- Joins a printed nylon gripper finger to the steel pivot it swings on. Two per hand, 40 a year.
- The pivot is 7.98 mm in diameter and passes through the finger's root.
- On the driven finger a key 2 mm wide and 16 long stands 0.8 mm out of the pivot, toward the fingertip (+X). The other finger's pivot has no key and carries no torque, but one part should suit both.
- The finger is 19.4 mm thick there, and its root is 20 mm across. It can be given any hole we like and can be glued.
- The pivot must not slide out. A hex key can reach it from the finger's outer side, +Y.
- Up to 3.5 N m passes from pivot to finger when someone forces the grip.
- Used near food and wiped clean.

A 2 mm key bearing directly on nylon would soon work loose. The hub takes the key in metal and spreads the torque over the plastic. I mill it from 6061-T6 as a hexagon, 13 mm across flats and as long as the finger is thick, 19.4 mm.

The hexagon locks by shape, and epoxy only fills the gap. At 3.5 N m its six faces press on the nylon with about 6 MPa. Across corners it is 15 mm, which leaves some 2.4 mm of nylon in the 20 mm root.

The bore is reamed to 8 mm. The broached keyway points at a corner, where at least 1.6 mm of metal is left outside it. The key carries 3.5/0.004 = 875 N, about 80 MPa on its straight length, which aluminium stands.

On +Y lies a flat, with an M3 thread through its 2.5 mm wall for a set screw that keeps the pivot in. The hub without a key simply leaves its keyway empty.

CAD program (CadQuery, mm):

```python
"""Finger hub."""

import math
import cadquery as cq

EDGE = 0.3  # chamfer on turned edges
KEY_WIDTH = 2  # DIN 6885 A, square
KEY_IN_HUB = 1

FINGER_HALF = 9.7
FINGER_SHAFT = 8
HEX_HUB = 13
SCREW = 3
SCREW_DEPTH = 3.2

# With a corner on +X.
hub = (
    cq.Workplane("XY")
    .polygon(6, HEX_HUB / math.cos(math.radians(30)))
    .extrude(FINGER_HALF, both=True)
    .faces(">Z")
    .workplane(origin=(0, 0, 0))
    .hole(FINGER_SHAFT)
    .faces(">Z")
    .edges("%CIRCLE")
    .chamfer(EDGE)
)

tapped = (
    cq.Workplane("XZ", origin=(0, HEX_HUB / 2, 0))
    .circle(SCREW / 2)
    .extrude(SCREW_DEPTH)
)

# What a hub's keyway takes out, on its +X side.
keyway = cq.Workplane("XY").box(
    FINGER_SHAFT / 2 + KEY_IN_HUB, KEY_WIDTH, 2 * FINGER_HALF, centered=(False, True, True)
)

result = hub.cut(tapped).cut(keyway)
```
